A potentiometer has to read the angle of a gear sector, and this part links the two. The sector belongs to a wheel of 283 teeth, module 0.7, 20° pressure angle, and is of anodised aluminium, 1.9 mm thick. It swings 60° in all. The potentiometer's shaft lies parallel to the sector's axis at 119.4 mm, adjustable by 0.2 mm. It makes three turns, of which the electronics can read half.

Take the sector's mid-plane as datum. The shaft comes from one side and ends 5.7 mm beyond it. It is 6.35 mm in diameter, with a flat 2.4 mm from its centre along its end. Beyond the datum, on the side of the shaft's end, 25 mm is free. The shaft's angle must be set to within 5° on assembly and then locked. It carries only the potentiometer's friction, runs dry and should have little play. 400 a year.

The centre distance fixes the teeth: 2 x 119.35 / 0.7 - 283 = 58, with 0.05 mm left for running clearance. The 60° swing then turns the shaft 60 x 283 / 58 = 293°, well inside the 540° that can be read.

With so little torque, acetal is strong enough and needs no grease against aluminium. I turn the blank from bar and hob the teeth. The face is 3.5 mm wide, so the 1.9 mm sector stays in mesh with 0.8 mm to spare on each side.

The bore is 6.4 mm, a close fit on the shaft. An M3 set screw bears on the flat, and the mesh tooth is chosen at assembly to set zero to within half a tooth, 3.1°. Threads in plastic need length, so the hub is 21 mm in diameter: an 8 mm screw lies wholly inside it, with about 7 mm of thread engaged. The hub is 5 mm long and points to the free side. Its screw sits 3.75 mm beyond the datum, still on the shaft.

CAD program (FreeCAD, mm):

```python
"""Sensor gear. Z points to the free side, from the toothed face where the shaft enters; the sector's mid-plane is at z = 1.75."""

import FreeCAD as App
import Part
from FreeCAD import Vector
from math import acos, cos, pi, radians, sin, tan

M3 = 3
LEAD_IN = 0.3
MODULE = 0.7
BACKLASH = 0.04
SENSOR_TEETH = 58
SENSOR_HUB_D = 21
SENSOR_HUB_L = 5
SENSOR_BORE = 6.4
GEAR_W = 3.5
SET_SCREW_Z = GEAR_W + 2


def outline(*corners):
    """A face through corners (point, point on the arc to the next corner); the last one may be left off."""
    edges = []
    for a, b in zip(corners, corners[1:] + corners[:1]):
        if len(a) > 1:
            edges.append(Part.Arc(a[0], a[1], b[0]).toShape())
        else:
            edges.append(Part.LineSegment(a[0], b[0]).toShape())
    return Part.Face(Part.Wire(edges))


def tooth(teeth, number):
    """The corners of an involute tooth, from root to root, for outline; tooth 0 points along +x."""
    pitch_r = MODULE * teeth / 2
    base_r = pitch_r * cos(radians(20))

    def involute(r):
        angle = acos(min(base_r / r, 1))
        return tan(angle) - angle

    def half(r):
        return (pi * MODULE / 2 - BACKLASH) / 2 / pitch_r + involute(pitch_r) - involute(r)

    def at(r, side):
        a = 2 * pi * number / teeth + side * half(r)
        return Vector(r * cos(a), r * sin(a), 0)

    root, tip = pitch_r - 1.25 * MODULE, pitch_r + MODULE
    return [(at(root, -1), at(pitch_r, -1)), (at(tip, -1),), (at(tip, 1), at(pitch_r, 1)), (at(root, 1),)]


def gear(teeth):
    return outline(*[corner for number in range(teeth) for corner in tooth(teeth, number)])


hub_top = GEAR_W + SENSOR_HUB_L
hub = Part.makeCylinder(SENSOR_HUB_D / 2, hub_top)
hub = hub.makeChamfer(LEAD_IN, [e for e in hub.Edges if e.CenterOfMass.z > hub_top - 0.01])

wheel = gear(SENSOR_TEETH).extrude(Vector(0, 0, GEAR_W)).fuse(hub)
wheel = wheel.cut(Part.makeCylinder(SENSOR_BORE / 2, hub_top + 2, Vector(0, 0, -1)))
wheel = wheel.cut(Part.makeCylinder(M3 / 2, SENSOR_HUB_D, Vector(0, 0, SET_SCREW_Z), Vector(1, 0, 0)))

result = wheel.removeSplitter()
Part.show(result)
```
